A service robot's leg turns at the ankle between two upright metal cheeks, and each cheek needs a smooth cover over its screws and cable. Measure from the ankle axis and the leg's middle plane. The cheek's outer face is 75 mm out; the cheek is 124 mm wide with a round top of 62 mm radius, and stands on a plate 103 mm below the axis. Two M4 threads in that face lie at ±40 mm, 80 mm below the axis. Screw heads and a 7 mm cable stand up to 8.5 mm proud of it. The shank swings within 61 mm of the middle plane; the folded thigh, further out, comes to 68.5 mm from the axis. The deck's opening leaves 71 mm fore and aft and 90 mm outward. Indoor use, with occasional bumps from feet and boxes; 400 a year.

A pan that opens toward the cheek covers face and edge in one piece. I mould it in PC-ABS and paint it.

Its outline repeats the cheek's arch at 67 mm radius. The folded thigh sets that size: an arch of 70 mm would still pass the deck's opening by 1 mm, but the thigh would run about 1.4 mm into it at the rim. The 67 mm leave 1.5 mm to the thigh, about 2 mm between the wall and the cheek's edge, and 4 mm to the deck's opening. The outer face lies 89 mm out. With a 2.5 mm wall the inside is at 86.5 mm, 3 mm clear of the cable. The open rim starts 62 mm out, so it hides the cheek's edge and still misses the swinging leg by about 1 mm. The foot ends about 1 mm above the plate, so that the cover seats on its screws and not on its rim.

Two wells run from the outer face down to the cheek. Each has a 2.5 mm floor under the screw head, so the screw clamps solid plastic and can't pull the thin face inward. The sides have 2° of draft and the outer edge is rounded to 5 mm.

The part in build123d (millimetres):

```python
"""Ankle cover."""

import math
from collections import namedtuple
from build123d import *

ANKLE_Z = 430
Module = namedtuple("Module", "name size ratio d pcd m count gear grip flange body stack air bearing tube shaft_bore out out_pcd out_m out_count pilot brake cap_m length rated peak")
LEG = Module("Leg", 40, 160, 132, 121, 5, 12, 46, 15, 5, 110, 31, 68, ("6805", 25, 37, 7), (16, 18), 20, 104, 84, 8, 8, 25, 12, 3, 121, 370, 800)  # ankle and knee


def fork_half(j):
    """Half the gap between the cheeks that carry a module."""
    return (j.length + 1) / 2


CLEAR = {2: 2.4, 2.5: 2.9, 3: 3.4, 4: 4.5, 5: 5.5, 6: 6.6, 8: 9, 10: 11}
COUNTERBORE = {2: 4.4, 2.5: 5.2, 3: 6.5, 4: 8.2, 5: 10.2, 6: 11, 8: 15}
WALL = 2.5
LEG_R = 67  # the folded thigh comes to 68.5 from the ankle's axis
LEG_OUT = 89
TOP_Z = 327
LEG_CHEEK_T = 14
ANKLE_COVER_SCREWS = [(y, -80) for y in (-40, 40)]
AXES = {"x": Vector(1, 0, 0), "y": Vector(0, 1, 0), "z": Vector(0, 0, 1)}
FAR = 900


def way(name):
    return AXES[name[1]] * (1 if name[0] == "+" else -1)


def seat(origin, z, x):
    return Location(Plane(origin, x_dir=way(x), z_dir=way(z)))


def on(face, level, points):
    """Places on a face that looks along +x, -y and so on. Points are (y, z), (x, z) or (x, y); each place's z leaves the face."""
    k = "xyz".index(face[1])
    return [seat((*p[:k], level, *p[k:2]), face, "+y" if k == 0 else "+x") for p in points]


def both(size):
    return (-size, size)


def block(xs, ys, zs):
    return Solid.make_box(*(abs(b - a) for a, b in (xs, ys, zs)), Plane((min(xs), min(ys), min(zs))))


def peg(place, d, depth, start=0.0, draft=0.0):
    """A round that runs from start to depth below a place."""
    plane = Plane(place * Pos(0, 0, -start) * Rot(180, 0, 0))
    if draft:
        return Solid.make_cone(d / 2, d / 2 + (depth - start) * math.tan(math.radians(draft)), depth - start, plane)
    return Solid.make_cylinder(d / 2, depth - start, plane)


def outline(corners):
    """A flat face through corners (u, v) or (u, v, radius)."""
    points, stops, edges = [Vector(*c[:2]) for c in corners], [], []
    for k, (corner, p) in enumerate(zip(corners, points)):
        a, b = (points[k - 1] - p).normalized(), (points[(k + 1) % len(points)] - p).normalized()
        r, half = corner[2] if len(corner) > 2 else 0, math.acos(max(-1, min(1, a.dot(b)))) / 2
        stops.append((p + a * r / math.tan(half), p + (a + b).normalized() * (r / math.sin(half) - r), p + b * r / math.tan(half)) if r else (p, p, p))
    for before, (first, middle, last) in zip(stops[-1:] + stops, stops):
        if (first - before[2]).length > 1e-6:
            edges.append(Edge.make_line(before[2], first))
        if first is not last:
            edges.append(Edge.make_three_point_arc(first, middle, last))
    face = Face(Wire(edges))
    return face if face.normal_at().Z > 0 else -face


def across(axis, level):
    """The sketch plane square to an axis."""
    return {"x": Plane.YZ.offset(level), "y": Plane.XZ.offset(-level), "z": Plane.XY.offset(level)}[axis]


def prism(face, axis, a, b):
    return Solid.extrude(across(axis, a) * face, AXES[axis] * (b - a))


def behind(pull, level):
    """All that lies behind a level, seen from the side that the mould's cavity leaves to."""
    spans = [both(2 * FAR)] * 3
    spans["xyz".index(pull[1])] = (level, -2 * FAR if pull[0] == "+" else 2 * FAR)
    return block(*spans)


Shell = namedtuple("Shell", "pull outer room under over inside", defaults=((), (), ()))


def less(solid, tools):
    for tool in tools:
        solid = solid - tool
    return solid


WELL_FLOOR = 2.5


def well_bosses(places, m, length):
    return [peg(p, COUNTERBORE[m] + 4, length, draft=0.7) for p in places]


def wells(places, m, length):
    return [peg(p, COUNTERBORE[m], length, WELL_FLOOR, 0.7) + peg(p, CLEAR[m], WELL_FLOOR + 1, -0.5) for p in places]


def tapered(face, axis, a, b, draft):
    """A prism that narrows from a toward b by the draft."""
    with BuildPart() as piece:
        extrude(across(axis, a) * face, amount=abs(b - a), dir=AXES[axis] * (b - a), taper=draft)
    return piece.solid()


def pan(face, a, b, radius, draft=2):
    """A drafted body along x whose closed end is rounded."""
    with BuildPart() as piece:
        add(tapered(face, "x", a, b, draft))
        fillet(piece.faces().sort_by(Axis.X)[-1 if b > a else 0].edges(), radius)
    return piece.solid()


def form_ankle_cover():
    low, inner = TOP_Z + 1 - ANKLE_Z, fork_half(LEG)
    shape = lambda r: outline([(-r, low - 30), (r, low - 30), (r, r, r), (-r, r, r)])
    places = on("-x", inner + LEG_CHEEK_T, ANKLE_COVER_SCREWS)
    foot = outline([(0, low - 1), (FAR, low + 14), (FAR, FAR), (0, FAR)])
    return Shell("+x", pan(shape(LEG_R), inner, LEG_OUT, 5) & prism(foot, "y", -FAR, FAR), pan(shape(LEG_R - WALL), inner - 1, LEG_OUT - WALL, 2.5),
                 under=[behind("+x", inner + 1)], over=wells(places, 4, 20), inside=well_bosses(places, 4, 20))


shell = form_ankle_cover()

with BuildPart() as piece:
    add(shell.outer)
    for cut in (less(shell.room, shell.inside), *shell.under, *shell.over):
        add(cut, mode=Mode.SUBTRACT, clean=False)

result = piece.part
```
